This plate joins a vertical hollow spindle to the 48 kg gripper head that it turns. The spindle ends in a 55 mm spigot, 10 mm long, under a 61 mm shoulder, and its 32 mm bore must stay open for hoses; the head's flat top has M10 threads at 60 mm to each side of the axis and 86 mm before and behind it, an 8.3 mm locating hole 80 mm behind the axis and a matching slot 80 mm before it, and two upright ribs whose inner faces are 150 mm apart. The joint passes 190 N m of turning torque and a sideways push of 390 N acting 355 mm below the head's top, the head must be released from above and go back to the same place, and 40 are built a year.

The plate becomes one with the spindle, and the head is the part that comes off. It is laser-cut from 16 mm S235, 148 × 196 mm, and bored 55 mm for the spigot; facing brings it to 15 mm. The thickness takes the 10 mm spigot and leaves 5 mm below it for the weld, which so stays clear of the head's top. After welding, the underside is faced square to the spindle's journals, and then the holes are drilled.

Four 11 mm holes take the M10 screws. They lie 105 mm from the axis, so 190 N m asks for only 190 / (4 × 0.105) = 450 N of friction at each. The push gives 138 N m of tipping, about 580 N a screw over their 120 mm spacing.

Two 8 mm dowels, pressed 10 mm deep, bring the head back to its place. They have play in the head and only locate it. A 4 mm hole above each lets the air out. The rear one stands 80 mm from the axis, the front one 70 mm. With both at 80 mm the head would also go on half a turn round, and its blades would then reach 325 mm to the rear and 275 mm to the front instead of the reverse. With 80 and 70 mm, a head turned that way finds the dowels only when it lies 10 mm off, and there no screw meets its thread. The head's designer is asked to move the slot in to 70 mm from the axis before the plate is made: at 80 mm it does not take the front dowel, and the head does not seat.

The part in CadQuery (millimetres):

```python
"""Seat plate."""

import cadquery as cq

SIDES = (1, -1)
CLEAR = {5: 5.5, 6: 6.6, 8: 9, 10: 11, 12: 13.5, 16: 17.5}  # ISO 273, medium
LEAD = 0.8  # lead-in of bores and shaft ends


def corners(x, y):
    return [(i * x, j * y) for i in SIDES for j in SIDES]


SEAT_W, SEAT_L, SEAT_T = 148, 196, 15
SEAT_SCREWS = corners(60, 86)  # the head comes off by these four, from above
DOWEL = 8
DOWEL_IN = 10
DOWEL_Y = (80, -70)  # behind and before the axis; unequal, so that the head goes on only one way round
DOWEL_VENT = 4
DOWEL_PRESS = 0.03  # dowels sit in holes from undersize reamers
SPIGOT_D = 55


def blind_ream(d, depth):
    """A reamed hole up from z = 0, as a solid to cut. Blind holes end in the drill's point."""
    core, end = d / 2 - 0.15, depth + 0.5
    return (
        cq.Workplane("XZ")
        .polyline([(0, -1), (d / 2, -1), (d / 2, depth), (core, depth), (core, end), (0, end + 0.6 * core)])
        .close()
        .revolve(360, (0, 0), (0, 1))
    )


seat = (
    cq.Workplane("XY")
    .box(SEAT_W, SEAT_L, SEAT_T, centered=(True, True, False))
    .faces(">Z").workplane()
    .hole(SPIGOT_D)
    .faces(">Z").edges("%CIRCLE").chamfer(LEAD)
    .faces(">Z").workplane(origin=(0, 0, SEAT_T))
    .pushPoints(SEAT_SCREWS)
    .hole(CLEAR[10])
    .faces(">Z").workplane(origin=(0, 0, SEAT_T))
    .pushPoints([(0, y) for y in DOWEL_Y])
    .hole(DOWEL_VENT)
)

for y in DOWEL_Y:
    seat = seat.cut(blind_ream(DOWEL - DOWEL_PRESS, DOWEL_IN).translate((0, y, 0)))

result = seat
```
